A ceramic discharge plate gives off up to 45 W. This part cools it and is also the earthed return for its back electrode, 74 x 54 mm, which a spring presses on it with 5 N.

Datum: the back of the plastic holder that it is screwed to, behind the plate's centre; x along the air stream, y up, z towards the plate. The holder is 2.5 mm thick, with a window of 74.8 x 54.8 and clearance holes for M3 at x ±31, y −48. The electrode lies at z 3.

Also provide for a disc thermostat, 20 mm across with two M3 screws 24 apart, and an M4 earth screw. The thermostat opens at 90 °C, and must not do so in normal use with air at 30 °C. Keep above y −75 and within 30 mm behind the datum. Ozone is present; 8,000 a year.

The section is the same all along the air stream, so I extrude it in aluminium 6063-T6 and saw it to 74 mm, the electrode's length. It stays bare, since an anodised skin would insulate the electrode.

A land 54 mm wide rises 3 mm through the holder's window to meet the plate. Behind it stand ten fins, 21 mm deep and 1.6 thick, with 5.9 mm between them. Their sides add up to 10 x 2 x 21 x 74 = 31,000 mm². At an assumed 30 W/m²K, 45 W gives 45 / (30 x 0.031) = 48 K, so about 78 °C in air at 30. That is 12 K below the thermostat's limit, and must be measured.

Below the fins, a flange 6 mm thick gives the screws enough thread. Holder, thermostat and earth screws lie in one row at y −48, so one jig drills them all.

The model, in CadQuery:

```python
"""Heat sink. Bare and earthed: it is also the contact of the plate's back electrode."""

import cadquery as cq

M3 = 3
M4 = 4
PLATE_L = 90
PLATE_W = 70
PLATE_BORDER = 8
FIELD_L, FIELD_W = PLATE_L - 2 * PLATE_BORDER, PLATE_W - 2 * PLATE_BORDER  # electrodes and the sink's land: 17 of ceramic lie between the poles
SINK_BASE, LAND, FINS, FIN_H, FIN_T, FIN_PITCH = 3, 3, 10, 21, 1.6, 7.5
SINK_FLANGE, SINK_FLANGE_T, FLANGE_Y = 26, 6, -48
SINK_SCREWS, SINK_EARTH = [(x, FLANGE_Y) for x in (-31, 31)], (-18, FLANGE_Y)
THERMOSTAT_X = 10
THERMOSTAT_PITCH = 24
THERMOSTAT_SCREWS = [(THERMOSTAT_X + x * THERMOSTAT_PITCH / 2, FLANGE_Y) for x in (-1, 1)]


def sink_section(length):
    """Extruded section: a raised land for the plate, fins along the air stream, and a thick flange below for the threads."""
    finned = (FINS - 1) * FIN_PITCH + FIN_T

    def bar(y, z, width, height):
        return cq.Workplane("YZ").center(y, z).rect(width, height).extrude(length / 2, both=True)

    fins = (
        cq.Workplane("YZ")
        .center(0, -FIN_H / 2)
        .rarray(FIN_PITCH, 1, FINS, 1)
        .rect(FIN_T, FIN_H)
        .extrude(length / 2, both=True)
    )
    return (
        bar(0, -SINK_BASE / 2, finned, SINK_BASE)
        .cut(bar(0, -SINK_BASE / 2, FIELD_W - 2 * SINK_BASE, SINK_BASE))
        .union(bar(0, LAND / 2, FIELD_W, LAND))
        .union(fins)
        .union(bar(-finned / 2 - SINK_FLANGE / 2, -SINK_FLANGE_T / 2, SINK_FLANGE, SINK_FLANGE_T))
        .edges("|X")
        .fillet(0.4)
    )


sink = (
    sink_section(FIELD_L)
    .copyWorkplane(cq.Workplane("XY"))
    .pushPoints(SINK_SCREWS + THERMOSTAT_SCREWS)
    .hole(M3)
    .copyWorkplane(cq.Workplane("XY"))
    .pushPoints([SINK_EARTH])
    .hole(M4)
)

result = sink
```
